Under the waist reducer of a robot hangs a light sheet-steel drum that turns with the robot's upper part and guides a cable chain. This part joins the drum to the reducer; 300 are needed a year. The reducer's case flange is 222 mm across and faces down. Sixteen M8 screws on a 206 mm circle, the first on the x axis, pass up through it, each tightened to about 25 kN. Below the flange the case continues 178 mm across. The drum, 182 mm inside and 185 mm outside, hangs below, on the same axis. The flange hangs in open room, under a boss 230 mm across. Drum, chain and cables weigh under 5 kg; the air is dry and a little dusty.

The hanging weight is small; the screws set the material. Each M8 head bears on π/4 × (12.33² − 9²) = 56 mm², so 25 kN presses with about 450 MPa. That is over the yield point, but steel held in under a head bears more than that, and S355 takes it with more in hand than mild steel.

A flat ring, laser-cut from 3 mm sheet, does the whole job. Its bore is 182 mm, the same as the drum's, so the weld can run along the inside, and it clears the reducer's case by 2 mm all round. The outside is 226 mm, which stays 2 mm inside the boss's edge and leaves 5.5 mm of metal outside the 9 mm holes.

Sixteen holes repeat the flange's pattern, so the ring needs no screws of its own. The ring is tumbled to take off the burr under the heads, and zinc-plated after welding.

The part in CadQuery (millimetres):

```python
"""Chain driver. The chain's drum hangs by this ring from the screws of the waist reducer's case."""

import cadquery as cq

CHAIN_T = 26
CHAIN_IN = 105.5
CARRIER_T = 3
CARRIER_WALL = 1.5

SIZE_80 = dict(od=222, pcd=206, case_n=16, case_m=8, case_turn=0)  # waist
CLEAR = {3: 3.4, 4: 4.5, 5: 5.5, 6: 6.6, 8: 9, 10: 11, 12: 13.5, 16: 18}

CARRIER_BORE = 2 * (CHAIN_IN - CHAIN_T / 2 - CARRIER_WALL)

driver = (
    cq.Workplane("XY")
    .circle((SIZE_80["od"] + 4) / 2)
    .circle(CARRIER_BORE / 2)
    .polarArray(SIZE_80["pcd"] / 2, SIZE_80["case_turn"], 360, SIZE_80["case_n"])
    .circle(CLEAR[SIZE_80["case_m"]] / 2)
    .extrude(CARRIER_T)
)

result = driver
```
